A solar laminate of 137 x 81 x 2.5 mm needs a weatherproof surround on top of a wall lamp, 200,000 a year. Take the laminate's middle as datum, with z = 0 at the seam below. There a flat back, 148 x 104 mm and centred on (0, -3), closes the surround with 2.2 mm screws that reach 4.5 mm in at (±62, ±34) and (±28, 34). The back has a ridge 1 mm high, 2.2 mm inside its edge. The laminate's 5 mm solder pads lie underneath at (±58.5, 0) and are wired from below. The back also has a well 5 mm deep, in which a spring fork lies with its heel at x = 19.5, y = -5, turned up 4 mm from the well's floor; it must not slide out toward +x. Sun, frost and rain act on it for years.

The laminate and the plastic grow differently in the sun, so the laminate floats on silicone. The bed is 139 x 83 mm, 1 mm clear all round at its floor. Six bosses stand 1 mm above it and set the sealant's thickness. Their screw pilots are blind, 5.1 mm deep, so no screw opens a leak under the laminate.

ASA stands the sunlight, and a two-plate injection mould forms everything along z. The skirt's walls and the bed's floor are 2 mm. The sloping long sides thin to 1.3 mm at +y and 1.7 mm at -y, and the ends thicken to 3.4 mm beside the bed. The rim stands 0.5 mm above the laminate to hold the edge sealant, and the sides slope outward from it.

Two 9 mm holes give a soldering iron room round the pads and are then filled with sealant. A 3 mm post reaches down into the well behind the fork's heel and keeps it in.

CAD program (CadQuery, mm):

```python
"""Panel frame."""

import math
import cadquery as cq

WALL = 2
SEAT_DRAFT = 0.6  # of the screw pilots
PLAY = 0.2
SHELL_DRAFT = 3
LIP = 1
POST_D = 3
BOSS_D = 5.4
PILOT_D = 1.75
RELIEF = 0.3  # a face that must not bear stands back so far
NECK_Z = 52
SOCKET_L = 12
FORK_W = 21
FORK_HEEL = 19.5
LAMINATE = (137, 81, 2.5)  # 5.5 V laminate
SOLAR_PAD_X = 58.5
PAD_HOLE_D = 9
FRAME, FRAME_SHIFT, FRAME_TOP, FRAME_H, SKIRT_H = (148, 104), -3, (143, 87), 9, 2
BED_Z, BED_PLAY, BACK_LIP = 5, 1, 1.2
BOND, PANEL_PILOT_L = 1, 5.1  # the screw bosses stand so far above the bed, and the sealant fills the gap
PANEL_SCREWS = [(s * x, y) for s in (-1, 1) for x, y in ((62, -34), (62, 34), (28, 34))]
WELL_DEPTH = 5
PANEL_Y = 57
NECK_SOCKET = (0, NECK_Z - PANEL_Y, -WELL_DEPTH - SOCKET_L)


def level(z):
    return cq.Workplane("XY", origin=(0, 0, z))


def tan(angle):
    return math.tan(math.radians(angle))


def flared(width, depth, z, height):
    """A block that widens upward by the shell draft, with sharp corners."""
    grow = 2 * height * tan(SHELL_DRAFT)
    return (
        level(z)
        .rect(width, depth)
        .workplane(offset=height)
        .rect(width + grow, depth + grow)
        .loft(ruled=True)
    )


bed = (LAMINATE[0] + 2 * BED_PLAY, LAMINATE[1] + 2 * BED_PLAY)
inside = (FRAME[0] - 2 * WALL, FRAME[1] - 2 * WALL)
room = (
    level(BACK_LIP)
    .moveTo(0, FRAME_SHIFT)
    .rect(*inside)
    .workplane(offset=FRAME_H - WALL - BACK_LIP)
    .rect(FRAME_TOP[0] - WALL, FRAME_TOP[1])
    .loft(ruled=True)
    .union(level(0).moveTo(0, FRAME_SHIFT).rect(*inside).extrude(BACK_LIP))
    .cut(flared(FRAME[0], bed[1] + 2 * WALL, BED_Z - WALL, FRAME_H))
)

part = (
    level(SKIRT_H)
    .moveTo(0, FRAME_SHIFT)
    .rect(*FRAME)
    .workplane(offset=FRAME_H - SKIRT_H)
    .rect(*FRAME_TOP)
    .loft(ruled=True)
    .union(level(0).moveTo(0, FRAME_SHIFT).rect(*FRAME).extrude(SKIRT_H))
    .edges("not <Z")
    .fillet(LIP / 2)
    .cut(room)
    .cut(flared(*bed, BED_Z, FRAME_H - BED_Z))
)

bosses = level(0).pushPoints(PANEL_SCREWS).circle(BOSS_D / 2).extrude(BED_Z + BOND)
pilot = cq.Solid.makeCone(PILOT_D / 2 + PANEL_PILOT_L * tan(SEAT_DRAFT), PILOT_D / 2, PANEL_PILOT_L)
pilots = level(0).pushPoints(PANEL_SCREWS).eachpoint(lambda loc: pilot.moved(loc))
part = part.union(bosses).cut(pilots)

# keeps the spring fork in
post = cq.Solid.makeCone(
    POST_D / 2 - PLAY,
    POST_D / 2,
    WELL_DEPTH + BED_Z - WALL,
    pnt=cq.Vector(FORK_HEEL + RELIEF + POST_D / 2, NECK_SOCKET[1] + FORK_W / 4, LIP - WELL_DEPTH),
)
part = part.union(cq.Workplane(obj=post))

pad_holes = (
    level(0)
    .pushPoints([(-SOLAR_PAD_X, 0), (SOLAR_PAD_X, 0)])
    .circle(PAD_HOLE_D / 2)
    .extrude(FRAME_H)
)
result = part.cut(pad_holes)
```
